Two shutters must slide up and down together behind a switch's face plate, so that the wrong keyhole is always barred. This part carries and moves them. From the main shaft's centre (x right, z up, mm), with the switch open:

- A crank dowel, 8 mm in diameter, stands at (28, 0) and swings 60° up or down on its 28 mm radius.
- Guide posts with 8 mm necks stand at (-60, 56) and (-60, -34). Each neck leaves 2.2 mm between shoulder and clip.
- A hub of 18 mm diameter turns on the shaft's centre and passes through.
- The shutters, 3 mm plastic, fix on the front by 4 mm rivets in 4.1 mm holes at x = -78, z = ±43 and ±63.

The forces are only weight and friction, but each stroke takes about 50 ms. 1,500 a year, indoors.

The dowel swings on an arc and the shutters must go straight, so the part is a Scotch yoke: a flat plate with one cross slot and upright guide slots. The stroke is 28 x sin 60° = 24.2 mm each way. The upright slots are 51.5 mm between end centres, which leaves 1.5 mm spare at each end.

The cross slot is 8.2 mm wide and has its outer end centre at x = 29, since the dowel's centre moves between x = 14 and 28. The guide slots are also 8.2 mm wide. They stand one above the other, 90 mm apart, which keeps the plate from tilting although it is pushed from one side. A 20 mm wide slot clears the hub.

Light parts start and stop more gently, so I use 1.9 mm mild steel, which also fits the posts' 2.2 mm necks. All slots and the four 4.1 mm rivet holes are laser cut in one go. Then it is tumbled and zinc plated, so the slots run smoothly.

The model, in OpenSCAD:

```openscad
// Yoke, drawn lying flat from the main shaft's centre: y here is the brief's z, and the front faces up.

$fn = 96;

SHEET = 1.9;
CLEAR_4 = 4.1;
DOWEL_D = 8;
THROW = 60;
GUIDES = [[-60, 56], [-60, -34], [-25, -120]];  // two guide the yoke; the third carries nothing here
DISC_HUB = [18, 20];
SHUTTER_R = 28;
GUIDE_D = 8;
YOKE_SLOT = 2 * SHUTTER_R * sin(THROW) + 3;
RIVETS = [for (y = [43, 63, -43, -63]) [-78, y]];
YOKE_EDGE = [
    [-84, -69, 4], [-48, -69, 4], [-48, -42, 6], [40, -42, 10], [40, 42, 10],
    [-48, 42, 6], [-48, 91, 4], [-70, 91, 4], [-70, 69, 2], [-84, 69, 4]
];
eps = 0.01;

function xy(p) = [p[0], p[1]];
function toward(a, b) = (xy(b) - xy(a)) / norm(xy(b) - xy(a));

// Quarter arc that rounds the square corner c between its neighbours a and b.
function corner_arc(a, c, b) =
    let (u = toward(c, a), v = toward(c, b), r = c[2], steps = $fn / 4)
    [for (i = [0 : steps])
        let (t = 90 * i / steps)
        xy(c) + r * (u * (1 - sin(t)) + v * (1 - cos(t)))];

// A polygon with square corners; the third number rounds its corner.
module outline(corners) {
    n = len(corners);
    polygon([for (i = [0 : n - 1])
        each corner_arc(corners[(i + n - 1) % n], corners[i], corners[(i + 1) % n])]);
}

// A slot from one end centre to the other.
module slot(from, to, d) {
    hull()
        for (p = [from, to])
            translate(p) circle(d = d);
}

module yoke() {
    difference() {
        linear_extrude(SHEET) outline(YOKE_EDGE);

        translate([0, 0, -eps]) linear_extrude(SHEET + 2 * eps) {
            for (i = [0, 1])
                translate(GUIDES[i])
                    slot([0, -YOKE_SLOT / 2], [0, YOKE_SLOT / 2], GUIDE_D + 0.2);
            slot([0, -YOKE_SLOT / 2], [0, YOKE_SLOT / 2], DISC_HUB[0] + 2);
            slot([-1, 0], [SHUTTER_R + 1, 0], DOWEL_D + 0.2);
            for (at = RIVETS)
                translate(at) circle(d = CLEAR_4);
        }
    }
}

yoke();
```
